- Two of these, one on each side of a drive, turn it into a leg link of a walking robot.
- Datum: the drive's output axis, on the drive's side face; x toward the knee.
- Drive: 20 mm wide, ending at x 30. M2 threads at (20, ±7.5) and (27.5, 0). A disc 20 mm across turns on the axis.
- Knee pivot at x 63: a steel boss with a 5.02 mm spigot is pressed in from outside; its collar is 10 mm across.
- The knee's inner face lies 3.5 mm outside the drive's face.
- In a full crouch the next link folds alongside in the same plane, nearly parallel, with pivots 21 mm apart.
- Midway between those two pivots a hexagon post, 5.5 mm across flats, crosses the knee through the links' plane.
- Landing in a full crouch: 64 N across the link at the pivot and about 315 N along it, shared by the pair.
- 1,600 a year.

The drive's case is already a stiff beam, so the link only has to extend it by 33 mm on each side. A flat plate does that: 1.5 mm 5052-H32, laser-cut, with the pivot seat reamed. Without folds it leaves 2 mm to the knee for the boss.

It is as wide as the drive, 20 mm, and tapers to a 7 mm radius round the pivot, to clear the knee's post. The post's centre is 10.5 mm from the pivot and its corners reach 3.2 mm, which leaves 0.3 mm. Two folded links pass each other with more room than that. At the last drive screw the landing load gives 64 × 35.5 = 2,270 N mm over two plates. Across the 20 mm width less the hole, that is about 11 N/mm², and the load along the link adds 6.

The plate starts 7.5 mm from the output axis, with a 10.5 mm radius cut away to clear the disc by 0.5 mm. The seat is 5.00 mm for the 5.02 mm spigot, with a 0.3 mm chamfer on the outer side where the boss enters.

The part in FreeCAD (millimetres):

```python
"""Rear link."""

import math

import FreeCAD as App
import Part
from FreeCAD import Vector

T = 1.5
M2_CLEAR = 2.4
SERVO_W = 20
CASE_HOLES = [(20, 7.5), (20, -7.5), (27.5, 0)]
EDGE = 0.3
EAR_R = 10.5  # radius cut away round the drive's disc
PLATE_START = 7.5  # a plate on a servo's face begins this far from the axis
LINK = 63
REAR_LINK_R = 7
SPIGOT_SEAT = 5
BEND_X = 45  # where the sides turn in towards the link's end
BEND_R = 20


def line(a, b):
    return Part.LineSegment(Vector(*a), Vector(*b)).toShape()


def arc(a, b, c):
    return Part.Arc(Vector(*a), Vector(*b), Vector(*c)).toShape()


def holes(places, d):
    return [Part.makeCylinder(d / 2, T, Vector(x, y, 0)) for x, y in places]


half = SERVO_W / 2
ear_y = math.sqrt(EAR_R**2 - PLATE_START**2)

# The rounded bend on the +y side: its start, middle and end
turn = math.atan2(half - REAR_LINK_R, LINK - BEND_X)
tangent = BEND_R * math.tan(turn / 2)
x1, y1 = BEND_X - tangent, half
x2, y2 = x1 + BEND_R * math.sin(turn / 2), half - BEND_R * (1 - math.cos(turn / 2))
x3, y3 = x1 + BEND_R * math.sin(turn), half - BEND_R * (1 - math.cos(turn))

outline = Part.Wire([
    line((PLATE_START, -ear_y), (PLATE_START, -half)),
    line((PLATE_START, -half), (x1, -y1)),
    arc((x1, -y1), (x2, -y2), (x3, -y3)),
    line((x3, -y3), (LINK, -REAR_LINK_R)),
    arc((LINK, -REAR_LINK_R), (LINK + REAR_LINK_R, 0), (LINK, REAR_LINK_R)),
    line((LINK, REAR_LINK_R), (x3, y3)),
    arc((x3, y3), (x2, y2), (x1, y1)),
    line((x1, y1), (PLATE_START, half)),
    line((PLATE_START, half), (PLATE_START, ear_y)),
    arc((PLATE_START, ear_y), (EAR_R, 0), (PLATE_START, -ear_y)),
])

link = Part.Face(outline).extrude(Vector(0, 0, T))
link = link.cut(holes(CASE_HOLES, M2_CLEAR) + holes([(LINK, 0)], SPIGOT_SEAT))

# Chamfer the upper mouth of the spigot's seat
mouth = [
    e for e in link.Edges
    if isinstance(e.Curve, Part.Circle)
    and abs(2 * e.Curve.Radius - SPIGOT_SEAT) < 1e-6
    and e.Curve.Center.z > T / 2
]
link = link.makeChamfer(EDGE, mouth)

result = link
Part.show(result)
```
